A medical robot arm has narrow ring-shaped gaps at each large joint. They must be closed against dust and damp cloths.

- Three gaps per joint, each 0.6 mm wide between flat faces. One turns at up to 30 rpm; two stand still. One part should serve all three.
- Inside the gap lies a cylinder 109.4 mm across at most. The arm's outside is 115 mm across, and nothing may stand out from it.
- The gap may vary by about 0.1 mm, and drag must stay small.
- The part must stay in place while the joint is put together.
- The faces are wiped with disinfectant.
- 900 are needed a year.

A lip or an O-ring needs a groove, and there is only 0.6 mm between plain faces. A flat ring of closed-cell foam fits without one. It is 0.8 mm thick when free, so the gap squeezes it by a quarter, and it still touches if the gap opens by 0.1 mm.

The bore is 109.6 mm, just clear of the inner cylinder. The outside is 114.6 mm, which sets the edge 0.2 mm back from the arm's surface. That leaves a band 2.5 mm wide. One face is adhesive, so the ring stays put during assembly. The other gets a thin PTFE film to slide on, which isn't drawn.

Such a flat shape is die-cut from sheet with a cheap steel-rule tool.

The part in build123d (millimetres):

```python
"""Large seal ring."""

from math import hypot, pi
from build123d import *

def spaced(count, first=0.0):
    """Angles at even steps round a circle."""
    return [first + 360 * k / count for k in range(count)]


def pin_row(size, count, back=0):
    """A socket's pins, along and across it."""
    return [(-back, (k - (count - 1) / 2) * (size[1] - 1) / count) for k in range(count)]


def flat_three(wire):
    """How wide three wires lie side by side."""
    return 3 * wire + 2 * WIRE_GAP


SLIDE = 0.015  # off a shaft's radius: a pilot in its H7 bore
SEAL_THICK = 0.8  # the flat ring's thickness when free
BOARD = 1.6


class LARGE:
    """J1 to J3."""
    r, wall = 57.5, 4  # housing
    axis_z, branch = 76, 62  # the branch's axis, and its shoulder from the joint's axis
    length, trim, cap = 134, 8, 11
    cap_m, cap_screw, cap_r, lug_r, lug_high, dish_r = 3, 20, 51, 4.5, 14, 46
    mark_at = 135  # zero mark
    # sleeve and hub that join two links
    sleeve, sleeve_r, hub_r, mouth_r, room_r = 14.5, 54.7, 50, 42, 42
    cross_m, cross_screw, cross_z, cross_at = 5, 12, 7, spaced(8, 22.5)
    dowel, dowel_long, dowel_r = 4, 10, 46
    out_m, out_screw, out_r, out_at = 5, 14, 37.5, spaced(8)
    # strain wave reducer, size 25
    gear_z, gear_long, gear_r, ring_r, ring_wide, teeth_r = 12, 34, 55, 42.5, 10, 31.5
    race_r, hat_r, hat_thick, seal_rings = 43.5, 42, 3, (66, 90)
    gear_m, gear_screw, gear_bolt_r, gear_at = 4, 35, 51, spaced(12)
    # motor cup and the seat that holds it
    plate, cup_flange, cup_r, cup_room_r, cup_wall, seat = 5, 9, 45, 41.3, 10, 8
    seat_m, seat_screw, seat_bolt_r, seat_at = 4, 16, 49, [a + b for a in spaced(4) for b in (-15, 15)]
    seat_dowel_at = 135
    # frameless motor 85 x 16
    stator_r, stack, winding, winding_r, gap_r, rotor_bore_r = 42.5, 16, 5.5, 40.3, 31.5, 25.5
    lead_r, motor_lead, lead_slot = 38.3, 4.5, (18, 8)  # the motor's plug passes the slot
    # rotor shaft, sealed 6805 bearings, 24 x 32 x 4 lip seal and cable tube
    shaft_r, shaft_bore_r, bearing_r, bearing_wide, race_split_r = 12.5, 10.5, 18.5, 7, 14.4
    seal_r, seal_z, seal_wide, tube_r, tube_bore_r = 16, 7, 4, 9.5, 7.5
    tube_seat_r = 8.5  # for a sealed 6703 bearing, 17 x 23 x 4
    spring_waves, spring_sheet, spring_free, spring_force = 4, 0.6, 2.1, 265  # the wave generator thrusts against it with up to 120 N
    # brake, encoder rings and boards
    brake_r, brake_long, brake_m, brake_screw, brake_bolt_r = 35.5, 18, 3, 20, 31
    pole_pairs, scale_r, output_hub_long, set_m, set_screw = 64, 32.5, 6.5, 2.5, 6
    post_m, post_flats, post_r, long_post, short_post, board_screw = 3, 5.5, 39.5, 30, 10, 6
    board_r, board_hole_r, wire, pin_hole, motor_plug = 44, 9, 3, 1.7, (7, 13, 7.5)
    bus_plug, signal_plug = (12, 11, 6), (12, 6, 6)  # one after the other, they pass the cable tube's liner
    liner, bush = 0.5, 8  # the liner's wall, and the length of the bush that grips the harness


class SMALL:
    """J4 to J6."""
    r, wall = 37.5, 3.5
    axis_z, branch = 46, 56
    length, trim, cap = 90, 7, 11
    cap_m, cap_screw, cap_r, lug_r, lug_high, dish_r = 2.5, 20, 32, 3.5, 12, 28.5
    mark_at = 180  # zero mark
    # sleeve and hub that join two links
    sleeve, sleeve_r, hub_r, mouth_r, room_r = 9.5, 34.7, 31, 24, 32
    cross_m, cross_screw, cross_z, cross_at = 3, 10, 4.7, spaced(6, 30)
    dowel, dowel_long, dowel_r = 3, 8, 27.5
    out_m, out_screw, out_r, out_at = 3, 10, 22, spaced(6)
    # strain wave reducer, size 14
    gear_z, gear_long, gear_r, ring_r, ring_wide, teeth_r = 8, 24, 35, 25, 7, 17.6
    race_r, hat_r, hat_thick, seal_rings = 26.5, 26, 2.4, (37.5, 56)
    gear_m, gear_screw, gear_bolt_r, gear_at = 3, 25, 32, spaced(8)
    # motor cup and the seat that holds it
    plate, cup_flange, cup_r, cup_room_r, cup_wall, seat = 4, 6, 27.5, 24.2, 7, 5
    seat_m, seat_screw, seat_bolt_r, seat_at = 3, 10, 30.5, spaced(8, 22.5)
    seat_dowel_at = 146.25
    # frameless motor 50 x 8
    stator_r, stack, winding, winding_r, gap_r, rotor_bore_r = 25, 8, 4, 23.4, 17.5, 13
    lead_r, motor_lead, lead_slot = 21.5, 3, (13, 6)
    # rotor shaft, sealed 6803 bearings, 16 x 22 x 3 lip seal and cable tube
    shaft_r, shaft_bore_r, bearing_r, bearing_wide, race_split_r = 8.5, 6.25, 13, 5, 9.95
    seal_r, seal_z, seal_wide, tube_r, tube_bore_r = 11, 4.3, 3, 5.5, 4
    tube_seat_r = 5  # for a sealed 6700 bearing, 10 x 15 x 4
    spring_waves, spring_sheet, spring_free, spring_force = 3, 0.45, 2.3, 85  # against up to 40 N
    # brake, encoder rings and boards
    brake_r, brake_long, brake_m, brake_screw, brake_bolt_r = 19.5, 12, 2.5, 16, 16.7
    pole_pairs, scale_r, output_hub_long, set_m, set_screw = 32, 17.25, 4.5, 2, 4
    post_m, post_flats, post_r, long_post, short_post, board_screw = 2.5, 5, 22.5, 22, 8, 5
    board_r, board_hole_r, wire, pin_hole, motor_plug = 27, 6, 2, 1.1, (5, 9, 6)
    bus_plug, signal_plug = (8, 5.5, 4), (8, 5.5, 4)
    liner, bush = 0.25, 5


WIRE_GAP = 0.2
RUN = 4
POLE = 1.5
TRACK_STEP = 3.6
SCALE_WIDE = 7.5
CHIP = (5, 5, 0.9)
CHIP_AIR = 0.4
SENSOR_GAP = CHIP[2] + CHIP_AIR  # from the board to a ring
TUBE_BEARING_WIDE = 4
for j in (LARGE, SMALL):  # the levels at which the parts stack up
    j.skirt_r = j.gear_r + 0.2
    j.race_z = j.gear_z + j.ring_wide + 0.5
    j.plate_z = j.gear_z + j.gear_long
    j.cup_z = j.plate_z + j.plate
    j.seat_z = j.cup_z + j.cup_flange
    j.seat_back = j.seat_z + j.seat
    j.front_bearing_z = j.plate_z + 2
    j.plate_back = j.front_bearing_z + j.bearing_wide
    j.stack_z = j.plate_back + 1 + j.winding
    j.stack_back = j.stack_z + j.stack
    j.rear_bearing_z = j.stack_back + j.winding + 1
    j.spring_z = j.rear_bearing_z + j.bearing_wide
    j.brake_z = j.rear_bearing_z + j.cup_wall
    j.disc_z = j.brake_z + 3
    j.motor_hub_z = j.brake_z + j.brake_long + 0.5
    j.encoder_board_z = j.brake_z + j.long_post
    j.motor_face, j.output_face = j.encoder_board_z - SENSOR_GAP, j.encoder_board_z + BOARD + SENSOR_GAP
    j.tube_bearing_z = j.motor_face - TUBE_BEARING_WIDE
    j.shaft_end, j.tube_end = j.tube_bearing_z - 0.3, j.output_face + j.output_hub_long
    j.scale_bore_r, j.chip_r = j.scale_r - SCALE_WIDE, j.pole_pairs * POLE / pi - TRACK_STEP / 2
    j.drive_board_z = j.encoder_board_z + BOARD + j.short_post
    j.top = j.length + j.trim + j.cap
    j.hub_seat_r, j.ring_seat_r, j.tube_end_r = j.shaft_r - 0.5, j.shaft_r - 1, j.tube_r - 0.5
    j.nose_r = j.hub_seat_r - SLIDE  # the lip runs on it, and the wave generator slips over it
    j.lip_r, j.pilot_r = j.race_split_r + 1.1, j.bearing_r + 1
    j.bend = 3.5 * j.wire
    j.bus_r = (j.cup_r + j.r - j.wall) / 2  # where the harness passes the motor cup
    j.bore_plug_x, j.tie_x = -j.bend - RUN - j.bus_plug[0] / 2, -j.bend - 1.5
    j.branch_plug_x = j.bus_r - j.bend - j.bus_plug[0] / 2
    j.stacker_r = j.board_r - 5
    j.lane, j.flat = j.wire + WIRE_GAP, flat_three(j.wire)
    j.bus_y, j.signal_y = (j.lane - j.bus_plug[1] - 0.2) / 2, (j.lane + j.signal_plug[1] + 0.2) / 2
    j.bus_pins, j.signal_pins = [pin_row(plug, count, plug[0] / 2 - 1.5) for plug, count in ((j.bus_plug, 2), (j.signal_plug, 3))]
    j.motor_pins = pin_row(j.motor_plug, 3, -1)


def broken(points):
    """A profile of (r, z) points; a third number chamfers that corner."""
    out = []
    for before, (r, z, *size), after in zip(points[-1:] + points[:-1], points, points[1:] + points[:1]):
        for to in (before, after) if size else ():
            share = size[0] / hypot(to[0] - r, to[1] - z)
            out.append((r + (to[0] - r) * share, z + (to[1] - z) * share))
        out += [] if size else [(r, z)]
    return out


def section(points):
    """The sketch of such a profile, to be revolved about z."""
    with BuildSketch(Plane.XZ) as sketch:
        Polygon(*broken(points), align=None)
    return sketch.sketch


def ring(inner, outer, low, high, edge=0):
    """The section of a plain ring."""
    corner = (edge,) if edge else ()
    return section([(inner, low), (outer, low, *corner), (outer, high, *corner), (inner, high)])


def seal_radii(j):
    return j.sleeve_r + 0.1, j.r - 0.2


j = LARGE

with BuildPart() as part:
    revolve(ring(*seal_radii(j), 0, SEAL_THICK), Axis.Z)

result = part.part
```
